- Carries one bottle, 35 to 90 mm across, under a capping head, with a guide on each side.
- Datum: the head's axis; x to the right, y to the rear.
- Post below: 130 mm flange, six M5 clearance holes on a 110 mm circle, first at 30°.
- Left guide: M6 lever screw at (-131, 0), 6 mm pin at (-147, 0), 4 mm pin at (-128, -11).
- Right guide: the same three at (169, 55), (185, 55) and (166, 66). Pads cover all six places.
- Two button brackets underneath: M5 at x ±170 and ±210, y -106.
- A column, 114 mm across, stands with its centre 260 mm behind the axis.
- Load 2.16 kN down on the bottle.
- Sticky spills, wiped daily. Yearly need: 25.

The bottle stands inside the circle of the post's flange, so the load passes through the plate into the post and hardly bends it. Thickness is set by the threads instead.

Post and brackets are screwed on from below, into blind M5 holes. With 7 mm of thread and the drill's run-out they go 10.7 mm deep, so a 12 mm plate keeps a closed top with nothing for syrup to collect in. The only through holes, for the levers and pins, lie under the guides' pads.

I cut it from stainless 304 plate by laser, 450 by 270 mm with 4 mm corners. The width leaves 15 mm outside the outer bracket screws. Pin holes are reamed 0.02 mm under size to grip their dowels, and everything is drilled in a jig because the guides take their alignment from these holes.

CAD program (build123d, mm):

```python
"""Table."""

import math
from build123d import *

UP = (0, 0, 1)
DOWN = (0, 0, -1)
RIGHT = (1, 0, 0)
LEFT = (-1, 0, 0)
SIDES = (1, -1)
PITCH = {3: 0.5, 4: 0.7, 5: 0.8, 6: 1, 8: 1.25, 10: 1.5, 12: 1.75, 16: 2}
TIGHT = 0.02


def place(at, z=UP, x=None):
    """A frame at a point, with its z along a direction."""
    return Plane(at, x_dir=x or (RIGHT if z[2] else UP), z_dir=z).location


def seats(points, way=UP, on=Location()):
    """Frames for screws whose heads lie at the points and look that way."""
    return [on * place(p, way) for p in points]


def polar_point(r, angle):
    return r * math.cos(math.radians(angle)), r * math.sin(math.radians(angle))


def circle_of(d, count, z=0, first=45):
    """Points spaced evenly on a pitch circle."""
    return [(*polar_point(d / 2, first + 360 * k / count), z) for k in range(count)]


SPINDLE_Y = 100
TABLE_W, TABLE_D, TABLE_T, TABLE_Z = 450, 270, 12, 755
POST_PCD = 110
POST_HEAD_T = 14
CENTRE = Pos(0, SPINDLE_Y, 0)
POST_HEAD = CENTRE * place((0, 0, TABLE_Z - TABLE_T), DOWN)
TABLE = CENTRE * Pos(0, 0, TABLE_Z - TABLE_T)
TABLE_SCREWS = seats(circle_of(POST_PCD, 6, POST_HEAD_T, 30), UP, POST_HEAD)  # from below, so that the table's top is plain
BRACKET_T = 4
SWITCH_BRACKETS = [Pos(s * 190, -62, TABLE_Z - TABLE_T - BRACKET_T) for s in SIDES]
BRACKET_SCREWS = [b * place((s * 20, 56, 0), DOWN) for b in SWITCH_BRACKETS for s in SIDES]
PAD_PIN = (118, 11)
CLAMP_STROKE = 40
JAW_X, CLAMP_SPARE = 10, 2  # the right jaw meets the bottle with that much stroke left
RIGHT_GUIDE, LEFT_GUIDE = GUIDES = [CENTRE * place((JAW_X + CLAMP_STROKE - CLAMP_SPARE, 0, TABLE_Z)), CENTRE * place((-JAW_X, 0, TABLE_Z), UP, LEFT)]  # x away from the bottle
LEVER_X, PIN_X, LEVER_Y = 121, 137, (55, 0)
GUIDE_PINS = [g * Pos(PIN_X, y, -10) for g, y in zip(GUIDES, LEVER_Y)]
PAD_PINS = [g * Pos(PAD_PIN[0], y + PAD_PIN[1], -8.5) for g, y in zip(GUIDES, LEVER_Y)]
HOLES = []
POINT, LEAD_IN = 0.3, 0.4  # length of a drill's point, in diameters; chamfer at the mouth of a fit


def block(x0, x1, y0, y1, z0, z1, r=0, mode=Mode.ADD):
    """A block between limits, its upright edges rounded by r."""
    with BuildSketch(Plane.XY.offset(z0)) as plan:
        with Locations(((x0 + x1) / 2, (y0 + y1) / 2)):
            RectangleRounded(x1 - x0, y1 - y0, r) if r else Rectangle(x1 - x0, y1 - y0)
    extrude(plan.sketch, z1 - z0, mode=mode)


def slab(w, d, z0, z1, r=0, mode=Mode.ADD):
    """A block centred on the z axis."""
    block(-w / 2, w / 2, -d / 2, d / 2, z0, z1, r, mode)


def under(frames, piece=Location(), gap=0):
    """Where holes start in a piece that lies so far under these seats, and which way they run."""
    frames = [piece.inverse() * f * Pos(0, 0, -gap) for f in frames]
    return [(f.position, -f.z_axis.direction) for f in frames]


def sink(where, kind, outline, **sizes):
    """Cuts a hole of this outline (radius, depth) at each spot."""
    with BuildPart() as cutter:
        with BuildSketch(Plane.XZ):
            Polygon((0, 0), *outline, align=None)
        revolve(axis=Axis.Z)
    add([Plane(at, z_dir=way).location * cutter.part for at, way in where], mode=Mode.SUBTRACT)
    HOLES.extend({"kind": kind, "at": at, "way": way, **sizes} for at, way in where)


def ream(where, d, depth, blind=False):
    """Fits with a lead-in, reamed or bored; a blind one is a seat with a flat floor."""
    sink(where, "seat" if blind else "ream", [(d / 2 + LEAD_IN, 0), (d / 2, LEAD_IN), (d / 2, depth), (0, depth)], d=d, depth=depth, blind=blind)


def tap(where, m, depth, blind=False, pitch=None):
    """Tapped holes; a blind one is drilled three pitches deeper."""
    pitch = pitch or PITCH[m]
    core = round((m - pitch) * 10 + 0.1) / 10
    drilled = depth + 3 * pitch
    end = [(core / 2, depth), (core / 2, drilled), (0, drilled + POINT * core)] if blind else [(0, depth)]
    sink(where, "tap", [(m / 2, 0), (m / 2, depth), *end], d=m, depth=depth, blind=blind, pitch=pitch, core=core, drilled=drilled)


with BuildPart() as table:
    slab(TABLE_W, TABLE_D, 0, TABLE_T, 4)
    tap(under([g * Pos(LEVER_X, y, 0) for g, y in zip(GUIDES, LEVER_Y)], TABLE), 6, TABLE_T)
    ream(under(GUIDE_PINS, TABLE, -10), 6 - TIGHT, TABLE_T)
    ream(under(PAD_PINS, TABLE, -8.5), 4 - TIGHT, TABLE_T)
    tap(under(BRACKET_SCREWS, TABLE, BRACKET_T) + under(TABLE_SCREWS, TABLE, POST_HEAD_T), 5, 7, blind=True)

result = table.part
```
